The lid of an outdoor control cabinet is a tray of 1.5 mm mild steel sheet. A stay props it open, and this part anchors the stay under the sheet.

The stay turns on a shoulder bolt with an M5 thread 8 mm long. The bolt's axis lies 10 mm below the sheet's underside, parallel to the hinge and 140 mm from it. Wind or a careless hand loads the stay with up to 570 N, lengthwise. The sheet must not dent or tear, and its top must show no fixing and let in no water.

The part may reach 25 mm below the sheet, where wiring begins. Toward the hinge, 130 mm is free from the bolt's axis before the tray's rim; the other way there is more. Lid and part get the same coat of paint. Yearly number: 25.

The pull itself is modest, but 1.5 mm sheet cannot take it at one point. The anchor is therefore a long bar that is welded to the sheet's underside, which leaves the top closed. Mild steel S235 welds to the lid and is powder coated with it.

It is sawn from 20 mm square bar, 180 mm long. If all 570 N pulled square to the sheet, the length would spread it to 570/180 = 3.2 N per mm. Half the bar's height is 10 mm, which puts a hole on its centre line exactly on the stay's axis, and the bar stays 5 mm clear of the wiring.

The only machining is an M5 thread 10 mm deep, in the middle of one side. It takes the bolt's full 8 mm. The bar is tumbled to break its sawn edges before it is welded. The thread is plugged while lid and bar are coated, as powder in it would stop the bolt.

CAD program (build123d, mm):

```python
"""Stay block. The origin is the bar's middle. Its length lies along z, the bolt enters from +x, and the side at +y is welded under the sheet."""

from typing import NamedTuple
from build123d import *

STAY_BLOCK = (180, 20)
PITCH = {2.5: 0.45, 3: 0.5, 4: 0.7, 5: 0.8, 6: 1, 8: 1.25, 12: 1.75}
X, Y, Z = Vector(1, 0, 0), Vector(0, 1, 0), Vector(0, 0, 1)


def frame(origin, z=Z, x=None):
    """A place whose z axis, and if given x axis, point these ways."""
    z = Vector(z)
    return Plane(Vector(origin), x_dir=x or (X if abs(z.X) < 0.5 else Y), z_dir=z).location


def section(points):
    """Half the section of a round piece, from (radius, z) points."""
    return Face(Wire.make_polygon([(r, 0, z) for r, z in points]))


class Drill(NamedTuple):
    """A drilled hole, which enters at place against its z. kind: through, blind, tapped (blind), threaded (through) or reamed (blind)."""
    place: Location
    d: float
    depth: float
    kind: str = "through"
    sink: float = 0
    fine: float = 0  # the pitch, if it is not coarse

    @property
    def pitch(self):
        return self.fine or PITCH[self.d]

    @property
    def core(self):
        return round(self.d - self.pitch, 1) if self.kind in ("tapped", "threaded") else self.d

    @property
    def core_depth(self):
        return self.depth + 3 * self.pitch if self.kind == "tapped" else self.depth


def cut(holes):
    """Takes the holes out of the piece that is being built."""
    tools = []
    for h in holes:
        mouth = [(h.sink / 2 + 0.2, 0.2), (h.d / 2, (h.d - h.sink) / 2)] if h.sink else [(h.d / 2, 0.2)]
        pilot = [(h.core / 2, -h.depth), (h.core / 2, -h.core_depth)] if h.kind == "tapped" else []
        point = 0 if h.kind in ("through", "threaded") else 0.3 * h.core
        outline = [(0, 0.2), *mouth, (h.d / 2, -h.depth), *pilot, (0, -h.core_depth - point)]
        tools.append(Solid.revolve(section(outline), 360, Axis.Z).moved(h.place))
    add(tools, mode=Mode.SUBTRACT)


def stay_block_holes():
    return [Drill(frame((STAY_BLOCK[1] / 2, 0, 0), X), 5, 10, "tapped")]


with BuildPart() as part:
    Box(STAY_BLOCK[1], STAY_BLOCK[1], STAY_BLOCK[0])
    cut(stay_block_holes())

result = part.part
```
